This body joins a welding robot's lower arm to its forearm. Datum: elbow axis (Y) at the robot's centre plane; X forward, Z up; mm.

- Elbow reducer from +Y: seat y 35, pilot 113 × 20, twelve M5 on 123; peak 600 N m.
- Its motor, coaxial, from −Y: face y −8, pilot 70, four M5 on 90. A seal carrier, 73 across, sits between.
- Roll drum: face x 118, axis z 100, spigot 90, eight M6 on 108, 13 deep.
- Roll motor's plate, 88 × 60: face x 70, axis y −101, z 84, four M5 at ±16 in y and ±36 in z from it, slides 3 each way. A belt links it to the drum's axis.
- Wire drive bracket: face x −76, two M8 at y 5, z ±22.
- Stop pin M20 × 1.5: x 95, z 55, seat y 54.
- M10 hoist eye: x 60, z 176; carries 133 kg.
- Wrist cables enter from behind, near z 107, through a cover, 72 × 72: face x 20, four M4 at y ±28, z 79 and 135.

Spatter, dust. 400 yearly.

So many faces round a belt room call for a casting. The body rides at the arm's end, so I choose A356 over iron. Sand casting suits 400 a year, with the parting through the roll axis. One core forms the belt room and rests in prints at the front and back openings.

The bores step down from 113 to 73 to 70 mm, so they are cut from the left in one clamping and the motor runs true to the reducer. Twelve M5 at 9 N m clamp about 9 kN each; friction at 0.15 holds 12 × 9,000 × 0.15 × 0.0615 ≈ 1,000 N m against 600.

The front wall is 19.5 mm thick, which keeps the drum's 17 mm deep drillings blind. A side lobe carries the roll motor's plate on a milled pad. The stop pin gets a boss inside the room. Under the hoist eye the bore takes an M14 steel insert, which spreads the load in the aluminium.

The part in CadQuery (millimetres):

```python
"""Elbow housing."""

import math
import cadquery as cq

WAYS = {"+X": (1, 0, 0), "-X": (-1, 0, 0), "+Y": (0, 1, 0), "-Y": (0, -1, 0), "+Z": (0, 0, 1), "-Z": (0, 0, -1)}


def facing(way, x=0, y=0, z=0):
    """The plane through a point that looks one way; upright planes have their own Y upward."""
    right = {"+X": "+Y", "-X": "-Y", "+Y": "-X"}.get(way, "+X")
    return cq.Plane((x, y, z), WAYS[right], WAYS[way])


def raised(plane, by):
    """The same plane, moved along its normal."""
    return cq.Plane(plane.origin + plane.zDir * by, plane.xDir, plane.zDir)


def polar(r, angle):
    return r * math.cos(math.radians(angle)), r * math.sin(math.radians(angle))


def circle(n, pcd, start=0):
    return [polar(pcd / 2, start + 360 * k / n) for k in range(n)]


def grid(xs, ys):
    return [(x, y) for x in xs for y in ys]


ELBOW_RISE = 100
PITCH = {3: 0.5, 4: 0.7, 5: 0.8, 6: 1, 8: 1.25, 10: 1.5, 12: 1.75, 16: 2}
FINE = 1.5  # pitch of the stop pin's thread and of the hoist eye's insert
STOCK = 3
DRAFT = 1.5
LEAD_IN = 0.5
GAUGE_D, GAUGE_DEPTH = 4, 6  # at its zero, a reamed hole on each side of a joint takes the two sliding pins of the zeroing gauge
CYCLOID_PILOT, CYCLOID_FLANGE, CYCLOID_PCD = 113, 18, 123
CASE_SCREWS = 12
PILOT_L = 20
MOTOR_GAP = 43
HOLLOW_END = -35.5
SERVO_PILOT, SERVO_PCD, SERVO_M, SERVO_FLANGE = 70, 90, 5, 8
PULLEY_W = 10
MOTOR_FLANGE_T = MOTOR_GAP - PILOT_L - 2
MOTOR_PILOT_L = 4
CARRIER_STEP = 3

JOINT_Y = 35
ELBOW_JOINT = facing("+Y", y=JOINT_Y)
HUB_R = 68
PIN_R = 110
PIN_ANGLE = 30
PIN_D = 20
BUSH_D = 40
ELBOW_ZERO = facing("-X", -HUB_R, 28)
# place, two limits in the arm's plane, two across it, fullness, parting
ELBOW_ROWS = ((17, -56, 152, -49, 46, 4, 0), (50, -46, 163, -53, 51, 4, 0), (85, -26, 169, -59, 58, 3.5, 0), (123, -2, 171, -68, 68, 3, 0))
ELBOW_ROOM = ((10, 81, 133, -29, 29, 3, 0), (32, 78, 137, -32, 32, 3, 0), (58, 54, 152, -42, 42, 3, 0), (82, 24, 158, -48, 48, 3, 0), (98.5, 16, 159, -50, 50, 3, 0))
LOBE, LOBE_L = facing("-Y", 89, 0, 84), 140  # it carries the roll motor
ELBOW_MOTOR = cq.Plane((0, JOINT_Y - MOTOR_GAP, 0), WAYS["+Z"], WAYS["-Y"])
MOTOR_FACE_D = 112
VENT_X, VENT_Z = polar(1, 240)
ELBOW_VENT = cq.Plane((HUB_R * VENT_X, JOINT_Y - PILOT_L, HUB_R * VENT_Z), (VENT_Z, 0, -VENT_X), (VENT_X, 0, VENT_Z))
DRUM_X = 118
DRUM = facing("+X", DRUM_X, 0, ELBOW_RISE)
DRUM_SPIGOT = 90
DRUM_SEAT = 11
ELBOW_FRONT = facing("+X", DRUM_X, 0, 84)
ELBOW_BACK = facing("-X", 20, 0, 115)
ELBOW_COVER = facing("-X", 20, 0, 107)
LIFT_X, LIFT_Z = 60, 176
LIFT_INSERT_D, LIFT_WALL = 14, 27
PIN_SEAT = facing("+Y", polar(PIN_R, PIN_ANGLE)[0], 54, polar(PIN_R, PIN_ANGLE)[1])
PIN_BOSS = 22
ROLL_CENTRES, ROLL_BELT_ANGLE = 102, 189
ROLL_PULLEY = raised(DRUM, DRUM_SEAT + HOLLOW_END - PULLEY_W)
ROLL_Y, ROLL_Z = polar(ROLL_CENTRES, ROLL_BELT_ANGLE)
ROLL_PLATE = cq.Plane((70, ROLL_Y, ELBOW_RISE + ROLL_Z), WAYS["-Z"], WAYS["-X"])
ROLL_PLATE_W, ROLL_PLATE_T, ROLL_PLATE_TRAVEL = 60, 5, 3  # the plate slides so far each way: in to take the belt, out to tension it
FEEDER_X = -76
FEEDER_PAD, FEEDER_PLATE_T = facing("-X", x=FEEDER_X), 5  # the wire drive sits on the back of the elbow's barrel


def rod(plane, d, z0, z1, spots=((0, 0),)):
    return cq.Workplane(raised(plane, z0)).pushPoints(list(spots)).circle(d / 2).extrude(z1 - z0)


def bore(plane, d, depth, lead):
    """A bore for an H7 fit, with its lead-in."""
    cone = cq.Solid.makeCone(d / 2, d / 2 + lead, lead, plane.origin - plane.zDir * lead, plane.zDir)
    return rod(plane, d, -depth, 0).union(cq.Workplane(obj=cone))


def mill(plane, length, width, above):
    """The room over a face that is milled across."""
    return cq.Workplane(plane).rect(length, width).extrude(above + 1)


def tap_drill(m):
    return round(m - PITCH[m] + 0.01, 1)


def tapped_holes(plane, spots, m, length, grip=0, drilled=0):
    """Holes for screws of a length that clamp a grip; the plane is where the thread begins."""
    thread_depth = math.ceil(length - grip + 1.5 * PITCH[m])
    drill_depth = drilled or math.ceil(thread_depth + 2 * PITCH[m])
    return rod(plane, m, -thread_depth, 0, spots).union(rod(plane, tap_drill(m), -drill_depth, 0, spots))


def boss(plane, length, width, radius, height, edge):
    """A rounded rectangle drawn up from the parting with draft, its top edge rounded."""
    outline = cq.Sketch().rect(length, width).vertices().fillet(radius)
    pad = cq.Workplane(plane).placeSketch(outline).extrude(height, taper=DRAFT)
    return pad.faces(cq.selectors.DirectionMinMaxSelector(plane.zDir)).edges().fillet(edge)


def lug(x, z, length, height, radius, left, right, edge):
    """A cast lug that stands to both sides of a parting across Y."""
    return boss(facing("+Y", x, 0, z), length, height, radius, left, edge).union(
        boss(facing("-Y", x, 0, z), length, height, radius, right, edge)
    )


def blend(body, feature, radius):
    """Adds a feature to a body, with a fillet along the seam."""
    solid = feature.val()
    outline = cq.Compound.makeCompound(feature.edges().vals())

    def on_seam(edge):
        middle = cq.Vertex.makeVertex(*edge.positionAt(0.5).toTuple())
        return middle.distance(solid) < 0.01 < middle.distance(outline)

    return body.union(feature).edges().filter(on_seam).fillet(radius)


def draft_ends(low, high):
    """The room between two end faces across X, with draft to both sides of the parting."""
    lean = 200 * math.tan(math.radians(DRAFT))
    points = [(low, 0), (low + lean, -200), (high - lean, -200), (high, 0), (high - lean, 200), (low + lean, 200)]
    return cq.Workplane("XY").polyline(points).close().extrude(300, both=True)


def spun(points, plane):
    """A body of revolution from (radius, z)."""
    half = cq.Plane(plane.origin, plane.xDir, plane.yDir * -1)
    return cq.Workplane(half).polyline(points).close().revolve(360, (0, 0, 0), (0, 1, 0))


def section(x, y0, y1, z0, z1, n, mid, slope):
    """The outline across X at x: y0 to y1 wide at height mid, z0 to z1 high. n: 2 an ellipse, 6 nearly square. Both halves lean in from mid by the draft."""
    y, half, edges = (y0 + y1) / 2, (y1 - y0) / 2, []
    turns = [k * math.pi / 400 for k in range(401)]
    rise = [abs(math.sin(t)) ** (2 / n) if 0 < k < 400 else 0 for k, t in enumerate(turns)]
    for high in (z1 - mid, z0 - mid):
        lean = min(slope * abs(high), 0.6 * half)
        fine = [
            cq.Vector(x, y + (half - lean * r) * math.copysign(abs(math.cos(t)) ** (2 / n), math.cos(t)), mid + high * r)
            for t, r in zip(turns, rise)
        ]
        run = [0]
        for a, b in zip(fine, fine[1:]):
            run.append(run[-1] + (b - a).Length)
        points = [fine[0]]
        for k in range(1, 12):
            s = run[-1] * k / 12
            i = sum(r <= s for r in run) - 1
            points.append(fine[i] + (fine[i + 1] - fine[i]) * ((s - run[i]) / (run[i + 1] - run[i])))
        points.append(fine[-1])
        ways = [cq.Vector(0, -lean, way * high).normalized() * (run[-1] / 12) for way in (1, -1)]
        edges.append(cq.Edge.makeSpline(points, tangents=ways, parameters=list(range(13)), scale=False))
    return cq.Wire.assembleEdges(edges)


def even(rows, step):
    """Rows at even steps, on curves that pass through the given ones and never overshoot them."""
    gaps = [math.hypot(b[0] - a[0], max(abs(v - u) for u, v in zip(a[1:5], b[1:5]))) for a, b in zip(rows, rows[1:])]
    rates = [[(v - u) / h for u, v in zip(a, b)] for a, b, h in zip(rows, rows[1:], gaps)]
    slopes = [rates[0], *([2 * p * q / (p + q) if p * q > 0 else 0 for p, q in zip(a, b)] for a, b in zip(rates, rates[1:])), rates[-1]]
    out, count = [], max(round(sum(gaps) / step), 10)
    for i in range(count):
        s, k = i * sum(gaps) / (count - 1), 0
        while k < len(gaps) - 1 and s > gaps[k]:
            s, k = s - gaps[k], k + 1
        t, h = s / gaps[k], gaps[k]
        out.append([(1 + 2 * t) * (1 - t) ** 2 * a + t * (1 - t) ** 2 * h * p + t * t * (3 - 2 * t) * b + t * t * (t - 1) * h * q for a, b, p, q in zip(rows[k], rows[k + 1], slopes[k], slopes[k + 1])])
    return out


def skin(rows, step=20):
    """A smooth solid through rows (place, two limits in the arm's plane, two across it, fullness, parting)."""
    at = cq.Location(cq.Plane.named("XZ"))
    slope = math.tan(math.radians(DRAFT + 0.5))
    return cq.Workplane(obj=cq.Solid.makeLoft([section(*row, slope).moved(at) for row in even(rows, step)]))


def barrel():
    """The cast housing of the elbow's reducer; it is widest at the parting, y = 0."""
    back = -MOTOR_GAP - STOCK
    return spun([(0, back), (HUB_R - 0.5, back), (HUB_R, -JOINT_Y), (HUB_R - 1.2, STOCK), (0, STOCK)], ELBOW_JOINT)


def barrel_pocket():
    floor, pocket = STOCK - PILOT_L - 2, CYCLOID_PILOT / 2 - STOCK
    return spun([(0, floor), (pocket - 1, floor), (pocket + 1, 40), (0, 40)], ELBOW_JOINT).edges("<Y").fillet(4)


def elbow_casting():
    back, front, recess = ELBOW_ROWS[0][0], ELBOW_ROWS[-1][0], MOTOR_FACE_D / 2
    housing = skin(ELBOW_ROWS).intersect(draft_ends(back + 0.2, front - 0.2))
    housing = blend(housing, barrel(), 6)
    housing = blend(housing, boss(LOBE, 54, 98, 14, LOBE_L, 8), 6)
    return (
        housing.union(lug(FEEDER_X + 12, 0, 30, 68, 5, 22, 9, 3))
        .union(lug(LIFT_X, LIFT_Z - 9, 34, 24, 3, 16, 16, 2))
        .cut(barrel_pocket())
        .cut(spun([(0, STOCK - 1), (recess - 4, STOCK - 1), (recess - 2, 60), (0, 60)], ELBOW_MOTOR))
    )


def elbow_room():
    # the way of the roll belt
    belt = (
        cq.Workplane(raised(ROLL_PULLEY, -6))
        .pushPoints([polar(ROLL_CENTRES / 2, ROLL_BELT_ANGLE)])
        .slot2D(ROLL_CENTRES + 54, 54, ROLL_BELT_ANGLE)
        .extrude(21)
    )
    pin_boss = spun([(0, -PIN_BOSS), (16, -PIN_BOSS), (20, 0), (0, 0)], PIN_SEAT).edges("<Y").fillet(3)
    return (
        skin(ELBOW_ROOM)
        .union(rod(DRUM, DRUM_SPIGOT - 8, -24, 10))
        .union(belt)
        .cut(pin_boss)  # leaves the boss of the stop pin
    )


housing = elbow_casting().cut(elbow_room())

# milled faces
housing = (
    housing.cut(mill(ELBOW_FRONT, 144, 186, 6))
    .cut(mill(ELBOW_BACK, 100, 90, 4))
    .cut(mill(FEEDER_PAD, 70, 76, STOCK + 1))
    .cut(mill(ROLL_PLATE, 100, ROLL_PLATE_W + 2 * ROLL_PLATE_TRAVEL + 2, 8))
)

# The seal carrier's seat steps down from the reducer's pilot to the motor's, so that all three are cut from one side.
housing = (
    housing.cut(rod(ELBOW_JOINT, 2 * HUB_R + 4, 0, 24))
    .cut(bore(ELBOW_JOINT, CYCLOID_PILOT, PILOT_L + 2, 1))
    .cut(bore(raised(ELBOW_JOINT, MOTOR_FLANGE_T - MOTOR_GAP), SERVO_PILOT + CARRIER_STEP, MOTOR_FLANGE_T - MOTOR_PILOT_L, LEAD_IN))
    .cut(rod(ELBOW_MOTOR, MOTOR_FACE_D, 0, 46))
    .cut(bore(ELBOW_MOTOR, SERVO_PILOT, MOTOR_PILOT_L, LEAD_IN))
    .cut(bore(DRUM, DRUM_SPIGOT, 8, LEAD_IN))
    .cut(rod(ROLL_PLATE, 52, -9, 0))
)

# stop pin
housing = (
    housing.cut(rod(PIN_SEAT, BUSH_D + 2, 0, 12))
    .cut(rod(PIN_SEAT, PIN_D + 0.5, -5, 0))
    .cut(rod(PIN_SEAT, PIN_D, -PIN_BOSS - 2 * FINE, 0))
)

# hoist eye: its seat is cut by the flank of an end mill that comes from one side
housing = housing.cut(
    cq.Workplane(facing("+Y", LIFT_X, -20, LIFT_Z + 10)).slot2D(30 + 20, 20).extrude(45)
).cut(rod(facing("+Z", LIFT_X, 0, LIFT_Z), LIFT_INSERT_D, -LIFT_WALL, 0))

# tapped holes; the last is the one through which old grease leaves the reducer's room
housing = (
    housing.cut(tapped_holes(ELBOW_JOINT, circle(CASE_SCREWS, CYCLOID_PCD, 15), 5, 30, CYCLOID_FLANGE))
    .cut(tapped_holes(ELBOW_MOTOR, circle(4, SERVO_PCD, 45), SERVO_M, 20, SERVO_FLANGE))
    .cut(tapped_holes(DRUM, circle(8, 108, 22.5), 6, 35, 22))
    .cut(tapped_holes(ELBOW_COVER, grid((-28, 28), (-28, 28)), 4, 12, 4))
    .cut(tapped_holes(ROLL_PLATE, grid((-36, 36), (-16, 16)), 5, 16, ROLL_PLATE_T))
    .cut(tapped_holes(FEEDER_PAD, grid((-5,), (-22, 22)), 8, 20, FEEDER_PLATE_T))
    .cut(tapped_holes(ELBOW_VENT, [(0, 0)], 6, 7, drilled=HUB_R - CYCLOID_PILOT / 2 + 2))
)

housing = housing.cut(rod(ELBOW_ZERO, GAUGE_D, -GAUGE_DEPTH, 2))

result = housing
```
